A plate-built bracket carries a robot's beam out from its pedestal, and its underside still has to be closed. This is the piece that runs up the front of the leg and then out along the bottom of the arm.

It fits between two 6 mm steel side plates whose inner faces are 222 mm apart. These will be cut to follow your line. Measure from the beam's left end and from the top of the foot plate. The leg's front face is at x = 765 and starts at height 0. The arm's tip is at x = 2,610, with its lower corner at height 438. The beam's underside is at 532.

At worst the arm carries about 11 kN m of bending where it leaves the leg, with the underside in compression. Indoors. 60 a year.

The compression has to turn a corner where the arm leaves the leg. Two plates would put a cross weld exactly there, so I fold one strip of 6 mm mild steel, laser-cut to 222 mm width.

It rises 187 mm up the leg, then slopes at about 8° toward the tip. This makes the arm deepest where its moment is greatest. The inside bend radius is 48 mm, which also spares the side plates a sharp notch at the corner.

Between the belly and the middle of the beam there is about 420 mm of depth. The moment gives 11/0.42 = 26 kN. If the belly took all of it, 26,000/(222 × 6) = 20 MPa, so 6 mm is ample on the straight run and matches the sides for welding. In the bend the belly can't take all of it. Turning 26 kN on a mean radius of 51 mm presses on the strip with 26,000/(222 × 51) = 2.3 MPa, which would bend it across its width at 2.3 × 222²/12/(6²/6) = about 1,600 MPa. So only its edges work there, and the side plates carry the moment round the corner. Two 6 mm plates, 532 − 187 = 345 mm deep, see 11,000,000/(12 × 345²/6) = 46 MPa without any help from belly or beam. Curved-beam theory raises that to about 114 MPa at the 48 mm radius, under half of mild steel's yield of 235 MPa. The strip ends 50 mm short of the tip.

The model, in FreeCAD:

```python
"""Support belly."""

import FreeCAD as App
import Part
from FreeCAD import Vector

SIDE_T, SUPPORT_IN = 6, 111  # side plates, and half the room between them
LEG_X = (98, 765)
NOSE_X = 2610
KNEE_Z = 187
NOSE_Z = 438
KNEE_R = 48

root = Vector(LEG_X[1], -SUPPORT_IN, 0)
knee = Vector(LEG_X[1], -SUPPORT_IN, KNEE_Z)
nose = Vector(NOSE_X, -SUPPORT_IN, NOSE_Z)
way = (nose - knee).normalize()
end = nose - way * 50

# The sheet's thickness lies outside the bend, to the left of the line
leg_out = Vector(-1, 0, 0)
slope_out = Vector(-way.z, 0, way.x)
bend_out = (leg_out + slope_out).normalize()
centre = knee - (leg_out + slope_out) * (KNEE_R / (1 + leg_out.dot(slope_out)))


def bend(radius):
    """The arc of the knee, from the leg to the slope."""
    return Part.Arc(centre + leg_out * radius, centre + bend_out * radius, centre + slope_out * radius).toShape()


outer_r = KNEE_R + SIDE_T
section = Part.Wire([
    Part.LineSegment(root + leg_out * SIDE_T, centre + leg_out * outer_r).toShape(),
    bend(outer_r),
    Part.LineSegment(centre + slope_out * outer_r, end + slope_out * SIDE_T).toShape(),
    Part.LineSegment(end + slope_out * SIDE_T, end).toShape(),
    Part.LineSegment(end, centre + slope_out * KNEE_R).toShape(),
    bend(KNEE_R),
    Part.LineSegment(centre + leg_out * KNEE_R, root).toShape(),
    Part.LineSegment(root, root + leg_out * SIDE_T).toShape(),
])
belly = Part.Face(section).extrude(Vector(0, 2 * SUPPORT_IN, 0))

result = belly
Part.show(result)
```
